- Ends a port tube on an ultra-high vacuum vessel, so that windows and feedthroughs can be bolted on.
- Seal: ISO 3669, CF63. Flange 114 mm outside, copper gasket 2 mm thick in an 82.5 mm recess, eight M8 bolts on a 92.2 mm circle.
- The mating flange is 17.5 mm thick and has clearance holes; its bolts are M8 × 40. At the windows a 20 mm thick shutter ring, also with clearance holes, lies between, and the bolts are M8 × 60.
- Port tube: 63.5 mm outside, 1.6 mm wall, joined leak-tight for good, with no gap trapped on the vacuum side.
- At the tightest ports the vessel's wall lies 42 mm behind the sealing face.
- Every joint is tested with helium from outside.
- Baked at 150 °C, many times over; the gasket is renewed at each opening.
- 30 a year.

ISO 3669 settles the sealing face: a knife edge at 77.2 mm, its tip 0.65 mm below the face, in the 82.5 mm recess. What remains is how to bolt and weld.

With the standard 17.5 mm thickness, only about 24 mm stay free in front of the vessel's wall. Nuts there would be hard to hold, so the eight holes are tapped M8 right through and every bolt is worked from outside.

The tube enters a 63.7 mm socket from the back and stops 9 mm behind the sealing face. The bore ahead of it is 60.3 mm, the same as the tube's. The joint therefore shows on the vacuum side and can be welded there, which leaves no trapped gap.

Two grooves, 1.6 mm wide and 0.6 mm deep, run from recess to rim between bolts and lead helium to the gasket. The flange is turned from 304L, which welds cleanly and stands the bake; drilling, tapping and grooving follow.

The part in OpenSCAD (millimetres):

```openscad
// CF63 tapped flange.

$fn = 192;

od = 114;
thick = 17.5;
bolts = 8;
bolt = 8;
bolt_circle = 92.2;
start = 0;
recess = 82.5;
knife = 77.2;
tube = 63.5;
wall = 1.6;
land = 9;
socket = 63.7;

KNIFE_TIP = 0.65;
KNIFE_FLOOR = 1.2;
KNIFE_ANGLE = 20;
KNIFE_BACK = 0.3;
KNIFE_ROOT = 0.4;  // the cutter's radius at the foot of the recess's wall
LEAK_W = 1.6;      // two grooves lead helium to the gasket in a leak test
LEAK_DEPTH = 0.6;

clear_bore = tube - 2 * wall;
leak_angle = start + 180 / bolts;
eps = 0.01;

// The sealing face's corners, from the bore out to the flange's rim.
function knife_edge(hole) =
    let (
        foot = KNIFE_TIP + (recess - knife) / 2 * tan(KNIFE_ANGLE),
        root_x = recess / 2 - KNIFE_ROOT,
        root_z = foot - KNIFE_ROOT * (tan(KNIFE_ANGLE) + 1 / cos(KNIFE_ANGLE)),
        sweep = 90 + KNIFE_ANGLE,
        steps = 12
    )
    concat(
        [
            [hole / 2, KNIFE_FLOOR],
            [knife / 2 - KNIFE_BACK, KNIFE_FLOOR],
            [knife / 2, KNIFE_TIP]
        ],
        [
            for (k = [0 : steps])
                let (a = sweep * (1 - k / steps))
                [root_x + KNIFE_ROOT * cos(a), root_z + KNIFE_ROOT * sin(a)]
        ],
        [
            [recess / 2, 0],
            [od / 2 - 0.5, 0],
            [od / 2, 0.5]
        ]
    );

// A flange whose face lies on z = 0 and looks to -z.
module flange(hole) {
    back = [
        [od / 2, thick - 0.5],
        [od / 2 - 0.5, thick],
        [hole / 2, thick]
    ];
    difference() {
        rotate_extrude()
            polygon(concat(knife_edge(hole), back));
        for (k = [0 : bolts - 1])
            rotate([0, 0, start + 360 * k / bolts])
                translate([bolt_circle / 2, 0, -eps])
                    cylinder(d = bolt, h = thick + 2 * eps);
    }
}

module leak_grooves() {
    length = (od - recess) / 2 + 1;
    for (a = [0, 180])
        rotate([0, 0, leak_angle + a])
            translate([(od + recess) / 4 - length / 2, -LEAK_W / 2, -eps])
                cube([length, LEAK_W, LEAK_DEPTH + eps]);
}

difference() {
    flange(clear_bore);
    translate([0, 0, land])
        cylinder(d = socket, h = thick - land + eps);
    leak_grooves();
}
```
